The port cage on our network card is open underneath and needs a floor in front of its connector. Measure from the cage's mouth and the board's face.

The side walls are 0.25 mm phosphor bronze, 18.65 mm apart inside. They will be notched to suit your part and welded to it, and the whole is then plated. The module's running surface must lie 0.6 mm over the board, and your part sets the height at which the walls sit.

The walls' legs enter the board at 13.7 mm and then every 4.5 mm up to 45.2 mm, on alternate sides. The board itself begins 11.5 mm behind the mouth, and the connector starts at 45.1 mm. A contact spring 15.8 mm wide folds over the front edge and must stay behind the mouth. We make 100,000 cages a year.

A flat plate does this job. It is the walls' own material, 0.25 mm phosphor bronze, so it welds and plates with them, and it comes from a progressive die with no bends.

With its top at 0.6 mm, the plate's underside clears the board by 0.35 mm. It is 44.6 mm long and stops 0.5 mm short of the connector.

Tenons on both sides reach out through the walls, flush with their outer faces. The walls stand on them, so the floor's height depends on a cut notch and not on a bend. The first pair runs the whole 11.5 mm ahead of the board, where there are no legs. Four more pairs, 2.1 mm long, sit midway between leg positions, so both sides can be alike. Elsewhere the plate has 0.03 mm of play to each wall for the weld.

The front edge is set back 0.25 mm over a 15.9 mm width, which locates the spring and keeps its fold behind the mouth.

The model, in CadQuery:

```python
"""Cage base. The walls stand on its tenons, which sets the port's height."""

import cadquery as cq

BAY_DEPTH = 5
MOUTH_X = -6.5
CAGE_W = 18.65
CAGE_T = 0.25
SEAM = 0.03  # play at the welded seams
FLOOR_Z, FLOOR_L = 0.6, 44.6
LEG_PITCH = 9
TENONS = [(0, BAY_DEPTH - MOUTH_X)] + [(14.9 + LEG_PITCH * i, 17 + LEG_PITCH * i) for i in range(4)]  # of the base, under the walls
SHIELD_W = 15.8
SHIELD_SET, SHIELD_PLAY = 0.25, 0.05  # notches in the mouth's edge locate the springs and keep their folds from the module's nose


def span(u0, u1, v0, v1):
    """A rectangle between two pairs of edges."""
    return (
        cq.Workplane("XY", origin=(0, 0, FLOOR_Z - CAGE_T))
        .moveTo(u0, v0)
        .rect(u1 - u0, v1 - v0, centered=False)
    )


def shield_notch(width=SHIELD_W):
    return cq.Workplane("XY", origin=(0, 0, FLOOR_Z - CAGE_T)).rect(2 * SHIELD_SET, width + 2 * SHIELD_PLAY)


base = span(0, FLOOR_L, -CAGE_W / 2 + SEAM, CAGE_W / 2 - SEAM).extrude(CAGE_T)
for x0, x1 in TENONS:
    base = base.union(span(x0, x1, -CAGE_W / 2 - CAGE_T, CAGE_W / 2 + CAGE_T).extrude(CAGE_T))
base = base.cut(shield_notch().extrude(CAGE_T))

result = base
```
